A floor-mounted robot stands on four corner pads of its cast base plate. This part goes between one pad and the floor. Sizes count from its outer corner, x and y along the edges.

- The pad is flat and reaches from 6 to 150 mm both ways.
- Two M20 floor studs pass through the casting's 22 mm holes at (34, 34) and (32, 88).
- The casting has four 9 mm holes for M8 screws at x = 95 and 135, y = 75 and 115. It is 16 mm thick there and open from above.
- A keel starts 165 mm from the corner both ways and hangs 7 mm below the pad's face. It must clear the floor by at least 2 mm.
- Load: 20 kN downward, besides the clamping of the stud nuts.
- Clean, dry room; 150 a year.

The part is a spacer in compression, so a flat plate is enough. I cut it by laser from mild steel S235 and paint it.

- **Thickness 10 mm:** with the keel 7 mm below the pad, 3 mm remain to the floor.
- **Outline 150 x 150 mm, corners R14:** it supports the whole pad and stays 15 mm short of the keel. 20 kN on some 21,000 mm2 is about 1 N/mm2, so strength decides nothing.
- **Two 22 mm holes** continue those of the casting, so the plate drops over the studs with it.
- **Four M8 threads right through:** the underside lies on the floor and leaves no room for nuts, while the casting is open from above. A screw 25 mm long passes 16 mm of casting, holds in 9 mm of thread and ends 1 mm above the floor.

The threads are cut in a drill jig after the laser.

CAD program (CadQuery, mm):

```python
"""Front left foot."""

import cadquery as cq


def grid(xs, ys):
    return [(x, y) for x in xs for y in ys]


FOOT = 10
FOOT_WIDE = 150
FOOT_SCREWS = grid((95, 135), (75, 115))  # from the foot's outer corner
ANCHOR = 22
ANCHORS = [(34, 34), (32, 88)]
CORNER = 14
THREAD = 8

plate = (
    cq.Workplane("XY")
    .box(FOOT_WIDE, FOOT_WIDE, FOOT, centered=False)
    .edges("|Z")
    .fillet(CORNER)
)
anchors = cq.Workplane("XY").pushPoints(ANCHORS).circle(ANCHOR / 2).extrude(FOOT)
screws = cq.Workplane("XY").pushPoints(FOOT_SCREWS).circle(THREAD / 2).extrude(FOOT)

result = plate.cut(anchors).cut(screws)
```
